We have an extruded nozzle strip whose channels are open at both ends and must be shut, but can be opened again for cleaning. The end face is 40 x 170 mm. Along its middle line are four M6 threads, 13 mm deep, 25 and 76 mm above and below centre.

Three rows of channels end there. Each row has one of 24 x 6 mm and one of 19 x 11 mm with air at up to 8 bar, and an 8 mm round one with release agent at up to 7 bar. A 1 mm rubber gasket of the same outline goes between. The strip's end must not grow by more than 20 mm, screw heads included. Four ends per machine make 120 a year.

Pressure on the channels is small: 3 x (144 + 209 + 50) = 1,209 mm² at 0.8 N/mm² pushes with 970 N, or about 240 N per screw. What matters is even pressure on the gasket between screws that stand up to 51 mm apart.

A 10 mm thick cap is stiff enough for that, and with 6 mm screw heads and the gasket it adds 17 mm. It is 40 mm aluminium flat bar, sawn to 170 mm, so its outline matches the strip without milling.

Four 6.6 mm holes on the middle line are all it needs. M6 x 20 screws then reach 9 mm into the strip. The caps are tumbled to break the edges, then anodised against the agent.

CAD program (build123d, mm):

```python
"""End cap."""

from build123d import *

def grid(xs, ys):
    return [(x, y) for x in xs for y in ys]


def shifted(points, da, db):
    return [(a + da, b + db) for a, b in points]


CLEAR = {4: 4.5, 5: 5.5, 6: 6.6, 8: 9, 10: 11, 12: 13.5}
FACE_SIZE = (800, 40, 170)
CAP_T = 10
CAP_HOLES = grid([20], (-76, -25, 25, 76))
WAYS = {"+x": (1, 0, 0), "-x": (-1, 0, 0), "+y": (0, 1, 0), "-y": (0, -1, 0), "+z": (0, 0, 1), "-z": (0, 0, -1)}
UP, DOWN = (Align.CENTER, Align.CENTER, Align.MIN), (Align.CENTER, Align.CENTER, Align.MAX)


def seats(way, level, points):
    """Places on the face that lies at level and looks along way; the z of each points out of that face."""
    k = "xyz".index(way[1])
    return [Plane((*p[:k], level, *p[k:]), z_dir=WAYS[way]).location for p in points]


def bore(places, d, depth):
    with Locations(*places):
        Cylinder(d / 2, depth, align=DOWN, mode=Mode.SUBTRACT)


thick = CAP_T

with BuildPart() as plate:
    Box(*FACE_SIZE[1:], thick, align=UP)
    bore(seats("+z", thick, shifted(CAP_HOLES, -FACE_SIZE[1] / 2, 0)), CLEAR[6], thick)

result = plate.part
```
